Forty cabinets a year need a fixed back that keeps hands and dirt away from pumps and hoses and carries the water connections.

Datum: x from the cabinet's centreline, z from the floor, in mm.
- The frame's back is flat: x ±750, z 120 to 1,150. Posts and rails along its edges are 60 wide, and the wall is welded to the posts.
- Two brass water manifolds of about 3 kg hang inside it, centred at x 290, z 700 and z 850.
- Each manifold takes two M5 screws from outside, at x 193 on its centre height and at x 325, 14 higher.
- A hose tail with a 17 mm hexagon enters each manifold from outside at x 255, and is tightened with a socket.

The wall closes an opening and holds two light manifolds, so 2 mm S235 sheet is enough. It is laser-cut with all its holes and needs no bend, since the frame stiffens it along its edges.

It measures 1,476 x 1,006 mm. That keeps it 12 mm inside the frame's outline all round: the weld has a ledge to lie on, and the wall still overlaps the 60 mm posts by 48 mm.

For each manifold there are two 5.5 mm screw holes and one 34 mm hole. The large hole lets a socket pass over the 17 mm hexagon, so a hose tail can be changed from outside with the manifold in place. The wall is coated together with the cabinet.

CAD program (build123d, mm):

```python
"""Rear wall, drawn lying flat: x runs from the cabinet's centreline, y is the height above the floor, and the face on z = 0 lies against the frame."""

from build123d import *

UP = (0, 0, 1)
DOWN = (0, 0, -1)
RIGHT = (1, 0, 0)
BACK = (0, 1, 0)
CLEAR = {3: 3.4, 4: 4.5, 5: 5.5, 6: 6.6, 8: 9, 10: 11, 12: 13.5}
WIDTH = 1500
BASE_Z = 120
DECK_Z = 1150
WALL_T = 2
MANIFOLD_X = 290
MANIFOLD_Z = (700, 850)
MANIFOLD_PORTS = (-70, 0, 70)
MANIFOLD_SCREWS = ((-97, 0), (35, 14))


def at(x=0, y=0, z=0, way=UP, turn=0):
    """A place whose z axis points along way, turned about it."""
    return Location(Plane((x, y, z), x_dir=BACK if way[0] else RIGHT, z_dir=way)) * Rot(0, 0, turn)


def on(place, points):
    return [place * Pos(*point) for point in points]


def lower(places, depth):
    return [place * Pos(0, 0, -depth) for place in places]


def mid(size):
    return (-size / 2, size / 2)


def block(x, y, z, mode=Mode.ADD):
    with Locations((min(x), min(y), min(z))):
        Box(abs(x[1] - x[0]), abs(y[1] - y[0]), abs(z[1] - z[0]), align=Align.MIN, mode=mode)


def disc(d, z0, z1, places=(Pos(),), mode=Mode.ADD):
    with Locations(*lower(places, -(z0 + z1) / 2)):
        Cylinder(d / 2, abs(z1 - z0), mode=mode)


def drilled(places, d, depth):
    disc(d, -depth, 0, places, Mode.SUBTRACT)


MANIFOLD_INLET = at(MANIFOLD_PORTS[0] / 2, 0, 0, DOWN)

with BuildPart() as wall:
    block(mid(WIDTH - 24), (BASE_Z + 12, DECK_Z - 12), (-WALL_T, 0))
    for z in MANIFOLD_Z:
        drilled([at(MANIFOLD_X + MANIFOLD_INLET.position.X, z)], 34, WALL_T)
        drilled(on(at(MANIFOLD_X, z), MANIFOLD_SCREWS), CLEAR[5], WALL_T)

result = wall.part
```
